Two of these, 100 a year, carry the upper body of a cleaning robot on its base plate. The gap from the plate's top face to the deck's underside is 158 mm. M6 screws come through both, 145 mm from the middle plane: below at 58, 88 and 179 mm ahead of and behind the wheel axis, above on that axis and 168 mm either way. The battery reaches 130 mm from the middle, the seat of the wheel's spring begins at 160 mm, and a swinging arm at 167 mm. A gearmotor 60 mm across must pass through on the wheel axis, 2 mm below the plate's top face, and rises 15 mm. Cables run along the frame's inner side, in saddles 16 mm wide that are glued to its web 52 mm ahead of and behind the wheel axis. Each frame carries about 200 N, and 35 N sideways at the deck when someone pushes the robot.

Screws above and below with a free passage between call for a channel. I laser cut and bend it from 2 mm galvanised sheet, which needs no further coating.

The channel is 158 mm high and 378 mm long. Its web stands 158 mm from the middle, 2 mm off the spring's seat and 9 mm off the arm, and its 24 mm flanges end 4 mm short of the battery. Both flanges take clinch nuts, six below and three above, so nobody has to hold a nut inside.

An arch 80 mm wide and 52 mm high leaves 9 mm above the gearmotor when it is raised. Two windows of 90 x 100 mm save weight, and stay 7 mm clear of the cable saddles. The weakest level lies about 40 mm up, where some 145 mm of web remains. Taken as a cantilever, it sees 35 x 118 / 97 = 43 MPa, which is low for steel sheet.

CAD program (build123d, mm):

```python
"""Side frame. A channel between base plate and lower deck that bridges the gearmotor.

x = 0 is the web's outer face, 158 mm from the robot's middle plane, and -x points to that plane.
y = 0 is the wheel axis, and z = 0 the base plate's top face.
"""

import math
from build123d import *

BASE_Z = 96
BASE_T = 6
BASE_TOP = BASE_Z + BASE_T
DECK_Z = 260
SHEET = 2
FRAME_Y, FRAME_FLANGE, FRAME_LENGTH, FRAME_SCREW_Y = 158, 24, 378, 145
FRAME_ENDS, PAD_FEET, FRAME_HEADS = (-179, 179), (58, 88), (-168, 0, 168)
PLAIN_FEET = (*FRAME_ENDS, *[-x for x in PAD_FEET])
FRAME_FEET = PLAIN_FEET + PAD_FEET
CLINCH_HOLE = 8.75
SIDES = (-1, 1)
CUT = Mode.SUBTRACT


def rod(d, low, high, at=(0, 0), plane=Plane.XY):
    return Solid.make_cylinder(d / 2, high - low, Plane(plane.from_local_coords((*at, low)), x_dir=plane.x_dir, z_dir=plane.z_dir))


def rods(d, low, high, spots, plane=Plane.XY):
    return [rod(d, low, high, at, plane) for at in spots]


def folded(path, t, width):
    """Sheet bent along y to a middle line (x, z), with inside radii of one thickness."""
    points = [Vector(p) for p in path]
    ways = [(b - a).normalized() for a, b in zip(points, points[1:])]
    mitres = [(a + b).rotate(Axis.Z, 90) * (t / 2 / (1 + a.dot(b))) for a, b in zip([ways[0], *ways], [*ways, ways[-1]])]
    with BuildPart() as part:
        with BuildSketch(Plane.XZ) as section:
            Polygon(*[p - m for p, m in zip(points, mitres)], *[p + m for p, m in zip(points, mitres)][::-1], align=None)
            for p, m, a, b in zip(points[1:], mitres[1:], ways, ways[1:]):
                inward = m * math.copysign(1, a.cross(b).Z)
                fillet(section.vertices().sort_by_distance(p + inward)[0], t)
                fillet(section.vertices().sort_by_distance(p - inward)[0], 2 * t)
        extrude(amount=width / 2, both=True)
    return part.part


FRAME_H = DECK_Z - BASE_TOP
FRAME_PATH = [(-FRAME_FLANGE, SHEET / 2), (-SHEET / 2, SHEET / 2), (-SHEET / 2, FRAME_H - SHEET / 2), (-FRAME_FLANGE, FRAME_H - SHEET / 2)]

with BuildPart() as part:
    add(folded(FRAME_PATH, SHEET, FRAME_LENGTH))
    with BuildSketch(Plane.YZ):
        RectangleRounded(80, 104, 36)
        with Locations(*[(s * 112, FRAME_H / 2) for s in SIDES]):
            RectangleRounded(90, 100, 20)
    extrude(amount=-FRAME_FLANGE, mode=CUT)
    for row, z in ((FRAME_FEET, 0), (FRAME_HEADS, FRAME_H - SHEET)):
        add(rods(CLINCH_HOLE, z, z + SHEET, [(FRAME_SCREW_Y - FRAME_Y, y) for y in row]), mode=CUT)

result = part.part
```
